Some ICs reach a pick-and-place machine loose, not on tape. They need fixed places where a nozzle can find them, and the machine needs somewhere to drop rejects. The shop builds 400 machines a year.

Datum: deck top, and the front face and left end of the board rail behind.

- At least eight places, for ICs up to 14 × 18 mm.
- One bin for rejected parts.
- The rail is 320 mm long and 21 mm high. It has two M4 threads in its front face, at 23 and 142 mm from its left end and 12 mm up.
- The deck ends 33 mm in front of the rail.
- Nozzle tips come down to 19.6 mm above the deck, and carried parts pass at 28 mm.
- The load is a few grams, and the user's fingers.

The nozzle's lowest point sets the height. I put the pocket floors 20.5 mm above the deck, just above the 19.6 mm that the tip reaches, so that even a thin IC can be picked. With pockets 1.5 mm deep, the strip is 22 mm high.

It is milled from aluminium bar, 256 × 30 mm, and anodised. Ten pockets of 16 × 20 mm stand at a pitch of 19 mm, which leaves 3 mm between them. Their corners have a 2.2 mm radius for a small end mill. At the right end is a bin of 52 × 22 mm, 10 mm deep.

Two M4 screws go through from the front into the rail, with their heads let in. Their holes run below the pockets and lie left of the bin.

The part in FreeCAD (millimetres):

```python
"""Pocket strip. Ten places for loose ICs, and a bin for rejects.

The deck top is z = 182, the rail's front face y = 0 and its left end x = -120.
"""

import FreeCAD as App
import Part
from FreeCAD import Vector

Y = Vector(0, 1, 0)
CLEAR = {2: 2.4, 2.5: 2.9, 3: 3.4, 4: 4.5, 5: 5.5}
COUNTERBORE = {3: (6, 3.2), 4: (8, 4.2), 5: (9.5, 5.2)}
SHELL_TOP = 172
DECK = 10
DECK_TOP = SHELL_TOP + DECK
RAIL_X = (-120, 200)
RAIL_TOP = 203
STRIP_END = 136
STRIP_DEPTH = 30
ROD_Z = 194
STRIP_SCREWS_X = (-97, 22)


def block(x0, x1, y0, y1, z0, z1, radius=0):
    """A box between two corners, its upright edges rounded if a radius is given."""
    box = Part.makeBox(x1 - x0, y1 - y0, z1 - z0, Vector(x0, y0, z0))
    if radius:
        upright = [e for e in box.Edges if abs(e.Vertexes[0].Z - e.Vertexes[1].Z) > 1e-6]
        box = box.makeFillet(radius, upright)
    return box


def rounds(d, points, way, length):
    return [Part.makeCylinder(d / 2, length, p, way) for p in points]


def bored(m, points, way, depth):
    """Holes for ISO 4762 screws with their heads let in."""
    head_d, head_depth = COUNTERBORE[m]
    holes = rounds(CLEAR[m], points, way, depth)
    heads = rounds(head_d, points, way, head_depth)
    return [hole.fuse(head) for hole, head in zip(holes, heads)]


top = RAIL_TOP + 1
strip = block(RAIL_X[0], STRIP_END, -STRIP_DEPTH, 0, DECK_TOP, top)
cuts = []
for i in range(10):
    x, y = RAIL_X[0] + 12 + 19 * i, -STRIP_DEPTH / 2
    cuts.append(block(x - 16 / 2, x + 16 / 2, y - 20 / 2, y + 20 / 2, top - 1.5, top, 2.2))
cuts.append(block(STRIP_END - 58, STRIP_END - 6, 4 - STRIP_DEPTH, -4, top - 10, top, 4.5))
cuts += bored(4, [Vector(x, -STRIP_DEPTH, ROD_Z) for x in STRIP_SCREWS_X], Y, STRIP_DEPTH)

result = strip.cut(cuts).removeSplitter()
Part.show(result)
```
